- The middle one of three concentric shafts in a robot's forearm. It takes a belt pulley's drive to a mitre gear in the wrist.
- x runs forward from the elbow axis, in mm.
- Pulley: bore 15, 2 mm keyway, belt at −51, set screw at −61.5.
- Needle bearing without an inner ring, for 15, at −44 to −32.
- Thin ball bearing, 15 × 20 × 3.5, at 371.5 to 375, in an outer tube of 20.1 bore that ends at 690.
- Oil seal for 15 at 796 to 803; ball bearing 15 × 32 × 9 at 807 to 816, which also locates the tube.
- Mitre gear: bore 15, 2 mm keyway, hub from 817.5.
- Inside turns an 8 mm shaft in three bushes, 10 outside and 12 long, starting at −22, 262 and 552. A lip seal, 12 × 3, closes the front end at 833.
- 5,730 rpm; 1.5 N m peak.
- 20 a year.

Speed decides more than torque. On its end bearings alone, 850 mm apart, the tube would whirl at about 3,100 rpm. The thin bearing near the middle cuts the longest span to about 440 mm and lifts that to nearly 12,000. Both figures are for the bare tube. The 8 mm shaft hangs its weight on it through the bushes and takes up to a fifth off, which leaves about 9,500 against the 5,730 that it runs at.

The tube is 900 mm long with a 10.1 mm bore. From 375 to 785 it is 15.875 mm across, and its rear shoulder stops the thin bearing. Behind that bearing it drops to 14.9 mm, so that the bearing slides on freely. A circlip groove at 807 backs the front bearing.

The wall where the keys sit is 2.45 mm, so I use the smallest keys, 2 mm wide, in seats 1.2 mm deep. 42CrMo4 stays tough there; only the tracks of the needle bearing and the oil seal are induction hardened. The ends are turned through the lathe's spindle and everything but the thick body is ground. Three 1.5 mm holes, one over each bush, show it and take its glue.

The model, in OpenSCAD:

```openscad
// A5 tube, the middle shaft. Its z is the brief's x, from the elbow axis; x here points across the tube, toward the set screw.

$fn = 96;
eps = 0.01;

FOREARM = 860;
LEAD_IN = 0.3;

A5_TUBE = [15, 10.1, -67, 833];  // outside, inside, from z, to z
A5_BODY = 15.875;
A5_BODY_X = [375, 785];
A5_JOURNAL_X = -28;
RELIEF = 0.1;
A6_BUSH_L = 12;
A6_BUSH_X = [-22, 262, 552];  // they keep the long shaft from whirling
GLUE_HOLE = 1.5;
A6_SEAL = [12, 3];  // outside, width
FLAT = 0.5;

// DIN 6885 A, as small as the tubes' walls ask
TUBE_KEY = 2;
TUBE_KEY_L = 10;
KEYSEAT = 1.2;

A5_BELT_X = -51;
PULLEY_SET = 10.5;  // from a pulley's belt to its set screw, which only keeps it in place on its key

// Mitre gear: back of its hub and its key, from the apex
MITRE_BACK = 42.5;
MITRE_FIXING = 36;
MITRE_SHIM = 1.5;
HOLDER_FRONT = -MITRE_BACK - MITRE_SHIM;

BEARING_6002 = 9;    // widths
BEARING_ET2015 = 3.5;
CIRCLIP = [14.3, 1];  // DIN 471: groove, thickness

A5_HUBS = [A5_BELT_X - PULLEY_SET, FOREARM - MITRE_FIXING];
A5_KEYS = [A5_HUBS[0] + 4, A5_HUBS[1]];
A5_BEARING_X = FOREARM + HOLDER_FRONT - BEARING_6002;
STEADY_X = A5_BODY_X[0] - BEARING_ET2015;

r = A5_TUBE[0] / 2;
bore_r = A5_TUBE[1] / 2;
seal_r = A6_SEAL[0] / 2;
z0 = A5_TUBE[2];
z1 = A5_TUBE[3];
seal_z = z1 - A6_SEAL[1];

module turned() {
    outside = [
        [r - LEAD_IN, z0],
        [r, z0 + LEAD_IN],
        [r, A5_JOURNAL_X],
        [r - RELIEF / 2, A5_JOURNAL_X],
        [r - RELIEF / 2, STEADY_X - 1],
        [r, STEADY_X - 1],
        [r, A5_BODY_X[0]],
        [A5_BODY / 2, A5_BODY_X[0]],
        [A5_BODY / 2, A5_BODY_X[1]],
        [r, A5_BODY_X[1]],
        [r, z1 - LEAD_IN],
        [r - LEAD_IN, z1]
    ];
    inside = [
        [seal_r + LEAD_IN, z1],
        [seal_r, z1 - LEAD_IN],
        [seal_r, seal_z],
        [bore_r + LEAD_IN, seal_z],
        [bore_r, seal_z - LEAD_IN],
        [bore_r, z0 + LEAD_IN],
        [bore_r + LEAD_IN, z0]
    ];
    rotate_extrude() polygon(concat(outside, inside));
}

// Flat for a set screw
module flat(z) {
    translate([r - FLAT, -r, z - 3]) cube([FLAT + 1, 2 * r, 6]);
}

module key_seat(z) {
    translate([KEYSEAT - r, 0, z])
        rotate([0, -90, 0])
            hull()
                for (side = [-1, 1])
                    translate([side * (TUBE_KEY_L - TUBE_KEY) / 2, 0, 0])
                        cylinder(d = TUBE_KEY, h = TUBE_KEY);
}

// Groove for a circlip that lies against z, on its lower side
module clip_groove(z) {
    width = CIRCLIP[1] + 0.1;
    translate([0, 0, z - width])
        difference() {
            cylinder(d = CIRCLIP[0] + 12, h = width);
            translate([0, 0, -eps]) cylinder(d = CIRCLIP[0], h = width + 2 * eps);
        }
}

module glue_hole(z) {
    start = bore_r - 0.5;
    translate([start, 0, z])
        rotate([0, 90, 0])
            cylinder(d = GLUE_HOLE, h = A5_BODY / 2 - start + 1);
}

difference() {
    turned();
    flat(A5_HUBS[0]);
    for (z = A5_KEYS) key_seat(z);
    clip_groove(A5_BEARING_X);
    for (x = A6_BUSH_X) glue_hole(x + A6_BUSH_L / 2);  // each shows its bush
}
```
